At each end of a stand for sheet packs, front and back have to be joined at the top. Heights are from the floor. The top rails are 75 mm square tube with their upper faces at 765 mm, and the legs of the same size stand directly under them. Between front and back there is 1425 mm clear.

On one side of the machine the part also carries three upright stops, welded to its outer face from 640 mm upward. A truck can slide a 3000 kg pack against them, which we put at 6 kN in total, 890 mm above the floor. A light gauge's 75 mm square arm joins the same face, and a 75 mm square rail butts against the inner face at either end, both with their tops at 765 mm. The part itself may not rise above that. Make both ends alike: 80 a year.

The stops decide the depth. They start at 640 mm, and a tie as deep as the top rail would end at 690 mm and hold them by only 75 mm. A 150 mm deep tube reaches from 765 down to 615 mm and backs them over 125 mm. Its ends then also meet both the rail and the leg below, which makes a stiff corner against racking.

The section is 75 x 150 x 4.5 mm in S235. The pack's push bends it sideways: 6 kN x 1.425 m / 8 = 1.07 kN m, about 21 MPa. It also acts 200 mm above the tie's middle, so each end takes 0.6 kN m of twist, which a closed tube carries at 6.5 MPa.

It is sawn to 1425 mm, with square ends and no holes, and everything else is welded to it.

CAD program (FreeCAD, mm):

```python
"""End tie. Its middle lies on the origin, 690 above the floor."""

import FreeCAD as App
import Part
from FreeCAD import Vector

CORNER = 1.5  # outside corner radius of hollow sections, in walls
STAND_TUBE = (75, 75, 4.5)
STAND_YS = (-775, 725)
TIE_LENGTH = STAND_YS[1] - STAND_YS[0] - STAND_TUBE[0]
END_TIE = (75, 150, 4.5)


def rounded_bar(width, height, radius, length, start):
    """A solid bar along Y with rounded long edges."""
    bar = Part.makeBox(width, length, height, Vector(-width / 2, start, -height / 2))
    long_edges = [e for e in bar.Edges if e.BoundBox.YLength > length / 2]
    return bar.makeFillet(radius, long_edges)


def tube(size, length, start=0):
    """A length of hollow section along Y."""
    width, height, wall = size
    outside = rounded_bar(width, height, CORNER * wall, length, start)
    inside = rounded_bar(width - 2 * wall, height - 2 * wall, (CORNER - 1) * wall, length, start)
    return outside.cut(inside)


tie = tube(END_TIE, TIE_LENGTH, -TIE_LENGTH / 2)

result = tie
Part.show(result)
```
